We need the left side of a drawer cutlery tray, 50,000 a year. Datum: middle of its length, inner face, underside; x runs to the rear.

- End walls, 7.5 mm thick and 45 mm high, have their inner faces at x = ±160. Their ends reach 4 mm past your inner face. Cover them, flush with their outer faces.
- The floor panel is 3 mm thick plus 0.05 mm of paint per face. Its underside is at 4 mm, and its edge reaches 3 mm past your inner face.
- A 4.5 mm partition is centred at x = -77.75, from 7 mm up to the rim at 45 mm. Its end reaches 2.75 mm past your inner face, give or take 0.25.

The drawer leaves 22.5 mm outside the inner face. Users lift the full tray by this wall, with 18 N on it. A push on the partition brings 75 N sideways. It gets wiped damp, and it should look like furniture.

Four neighbours enter the inner face, the deepest by 4 mm, so I take a 7.5 mm wall, which leaves a 3.5 mm lap over the end walls. Laminated bamboo gives the furniture look. The grain runs along the 335 mm length.

The floor groove is 3.3 mm high and 3.5 mm deep: 0.2 mm of play on the painted panel and 0.5 mm at its edge. It comes with the moulded strip and runs right through. The end rebates, 7.5 mm wide and 4 mm deep, are deeper than the groove, so it does not show at the corners.

A router cuts the rebates and one housing, 4.7 mm wide and 3 mm deep. The housing runs from the rim into the groove, so no cutter radius is left at its foot. At the shallowest seat its flank bears 75 / (2.5 × 38) = 0.8 MPa.

Outer edges and corners are rounded to 1.5 mm for the hand, and the long inner edges have 0.5 mm chamfers. Clear varnish slows moisture.

The part in FreeCAD (millimetres):

```python
"""Left wall."""

import FreeCAD as App
import Part
from FreeCAD import Vector

LENGTH = 335
HEIGHT = 45
WALL = 7.5
DIVIDER = 4.5
EDGE_R = 1.5  # outer edges of the frame
EASE = 0.5  # break on the inner edges, where hands reach in
CROSS_BAY = 80  # clear, from the front wall to the cross divider
REBATE = 4  # depth of the corner joint in the side walls
WALL_HOUSING = 3  # depth of a divider's seat in a wall
FIT = 0.2  # room for glue across a housing or groove
BASE = 3  # stock MDF
PAINT = 0.05  # on each face of the base
LIP = 4  # wall under the base
GROOVE_DEPTH = 3.5  # seat of the base in all four walls
INNER_LENGTH = LENGTH - 2 * WALL
FLOOR = LIP + BASE
DIVIDER_HEIGHT = HEIGHT - FLOOR  # what paint and glue add is sanded off with the rim
GROOVE_WIDTH = BASE + 2 * PAINT + FIT
HOUSING_WIDTH = DIVIDER + FIT
CROSS_Y = -INNER_LENGTH / 2 + CROSS_BAY + DIVIDER / 2

# The foot has the same edges as the rim
strip = Part.makeBox(LENGTH, WALL, HEIGHT, Vector(-LENGTH / 2, 0, 0))
inner_edges = [
    e for e in strip.Edges
    if e.BoundBox.YMax < 0.01 and e.BoundBox.XLength > LENGTH / 2
]
strip = strip.makeChamfer(EASE, inner_edges)

# The ends are the tray's rounded corners, and lap over the end walls
outer_edges = [
    e for e in strip.Edges
    if e.BoundBox.YMin > WALL - 0.01 or e.BoundBox.YLength > WALL / 2
]
strip = strip.makeFillet(EDGE_R, outer_edges)
for x in (-LENGTH / 2, LENGTH / 2 - WALL):
    strip = strip.cut(Part.makeBox(WALL, REBATE, HEIGHT, Vector(x, 0, 0)))

# Groove for the base
groove = Part.makeBox(LENGTH, GROOVE_DEPTH, GROOVE_WIDTH, Vector(-LENGTH / 2, 0, LIP))
strip = strip.cut(groove)

# Housings run from the rim down into the groove
housing = Part.makeBox(
    HOUSING_WIDTH, WALL_HOUSING, DIVIDER_HEIGHT,
    Vector(CROSS_Y - HOUSING_WIDTH / 2, 0, FLOOR),
)
strip = strip.cut(housing)

result = strip.removeSplitter()
Part.show(result)
```
